- Case of a small radial fan that draws filtered laser fume out of a filter box and blows it into a hose nozzle. 24 V, 9 m3/h free flow, 250 Pa at most.
- Datum: the rotor's axis on the box's roof; z up.
- Rotor: 40 mm across, from z 2 to 13, with a 6.1 mm bore open at the top from z 5.9. The case must carry its bearing.
- Box: a 32 mm hole on the axis; M4 threads at (-20, -20) and (20, 20).
- Nozzle: 19 mm bore toward -x, its mouth at x -26, middle y 14.75, z 7.5.
- Warm, dry air with traces of solvent.
- 200 a year, so it should come from a catalogue.

No mould pays at 200 a year, so this is a catalogue fan whose maker moulds the case in large numbers. Glass-filled PBT keeps its shape in warm air and withstands traces of solvent. The closed chamber needs two mouldings, joined.

The case is round, 49 mm across and 15 high, with 1.2 mm walls. The rotor has 3.3 mm of air round it and 0.8 above and below. A 32 mm inlet in the floor matches the box's hole.

The outlet leaves along one side, at a tangent to the chamber, and ends at x -26 against the nozzle. Inside it is 17.1 x 12.6 mm, so only its corners are masked by the 19 mm bore.

A 6 mm bearing tube hangs from the roof into the rotor and ends 0.1 mm short of the bore's bottom. A solid pin would have no room for the bearing, so the tube has a 4 mm bore, 7.8 deep, for a sleeve bearing pressed in from below. That leaves 1 mm of wall round the bearing, and the roof shuts the bore's top. The rotor's designer is asked for a 1.5 mm steel shaft to run in it, from the bottom of the rotor's bore up to z 13.5, which is 0.3 short of the roof. Two ears on the diagonal run the full height, with 4.3 mm holes for long M4 screws, so tightening them doesn't bend the case.

CAD program (OpenSCAD, mm):

```openscad
// Fume fan. Air comes in from below and leaves toward -x.

$fn = 96;

// 50 x 15 radial fan
BLOWER_R = 24.5;
BLOWER_T = 15;
BLOWER_INLET = 32;
BLOWER_REACH = 26;
BLOWER_OUTLET = 19.5;
BLOWER_EARS = [[-20, -20], [20, 20]];

wall = 1.2;
ear_d = 8;
ear_hole_d = 4.3;
tube_r = 3;
tube_z = 6;
bearing_d = 4;
eps = 0.01;

// A rectangle between two corners
module span(x0, x1, y0, y1) {
    translate([x0, y0]) square([x1 - x0, y1 - y0]);
}

module outline() {
    circle(BLOWER_R);
    span(-BLOWER_REACH, 0, BLOWER_R - BLOWER_OUTLET, BLOWER_R);
    hull()
        for (p = BLOWER_EARS)
            translate(p) circle(d = ear_d);
}

module cavity() {
    circle(BLOWER_R - wall);
    span(-BLOWER_REACH - eps, 0, BLOWER_R - BLOWER_OUTLET + wall, BLOWER_R - wall);
}

module housing() {
    difference() {
        linear_extrude(BLOWER_T) outline();
        translate([0, 0, wall])
            linear_extrude(BLOWER_T - 2 * wall) cavity();
        translate([0, 0, -eps])
            cylinder(d = BLOWER_INLET, h = wall + 2 * eps);
    }
}

difference() {
    union() {
        housing();
        // bearing tube
        translate([0, 0, tube_z])
            cylinder(r = tube_r, h = BLOWER_T - tube_z);
    }
    // seat of the sleeve bearing, shut by the roof
    translate([0, 0, tube_z - eps])
        cylinder(d = bearing_d, h = BLOWER_T - wall - tube_z + eps);
    for (p = BLOWER_EARS)
        translate([p[0], p[1], -eps])
            cylinder(d = ear_hole_d, h = BLOWER_T + 2 * eps);
}
```
